The sliding side deck of an orchard platform narrows at each end, and this part closes the slanting corner against boots, fruit and branches. Taking the top of the deck's end arm as zero height, it runs from the arm's outer side, where the arm is 51 mm deep, to an end plate that reaches from 157 mm below to 47 mm above; the two places lie 179 mm apart along the deck and 46 mm across it. A cover sheet lies with its underside 43.5 mm above zero, and its slanting rim is welded to this part's inner top edge. It bears no more than knocks, and 600 are made yearly, for left and right alike.

Nothing here carries real load, so a flat 3.04 mm sheet of S235 is enough to stand knocks and be welded without burning through.

The slant sets the length: √(179² + 46²) = 184 mm. At about 14° to the direction of travel, the sheet lets branches slide past the corner instead of catching on it.

The top edge is straight and level, so that the cover's rim meets it in an open corner for the weld. At the end plate the sheet is 201 mm high and closes nearly the plate's full depth. At the arm it is only 94 mm high and ends flush with the arm's underside, so nothing hangs below it. A sloping lower edge joins the two depths over the first 74 mm, with a 20 mm radius where it meets the level part.

A flat piece has no hand, so one laser-cut outline fits all four corners.

CAD program (CadQuery, mm):

```python
"""Corner skirt. x runs from the end arm to the end plate; y is the height above the ground with the deck down, so the arm's top, the brief's zero, is at y = 1057.5."""

import math
import cadquery as cq

T3 = 3.04
T6 = 6.35
CHANNEL = (73.025, 34.925, 9.525)
DECK_L = 2850
MID = DECK_L / 2
SLIDE_Z = 1021
WING_BEAM = (76.2, CHANNEL[0], 3)
WING_BEAM_X = 570
WING_L = 2480
WING_FLOOR_Z = SLIDE_Z + CHANNEL[0] / 2
END_ARM_IN = 556
SKIRT_Z = 900
SKIRT_OUT = WING_BEAM_X + WING_BEAM[0] + T3
END_ARM, CORNER_TOP_Z, END_ARM_OUT = (44.45, 50.8, 4), 1101, 28

END_ARM_L = MID - WING_L / 2 - T6 + END_ARM_OUT
CORNER = (SKIRT_OUT - T3 - END_ARM_IN - END_ARM[0], END_ARM_L - END_ARM_OUT)

length = math.hypot(*CORNER)

result = (
    cq.Workplane("XY")
    .polyline([
        (0, WING_FLOOR_Z - END_ARM[1]),
        (0.4 * length, SKIRT_Z),
        (length, SKIRT_Z),
        (length, CORNER_TOP_Z),
        (0, CORNER_TOP_Z),
    ])
    .close()
    .extrude(T3)
    .edges("|Z")
    .edges(cq.selectors.NearestToPointSelector((0.4 * length, SKIRT_Z, T3 / 2)))
    .fillet(20)
)
```
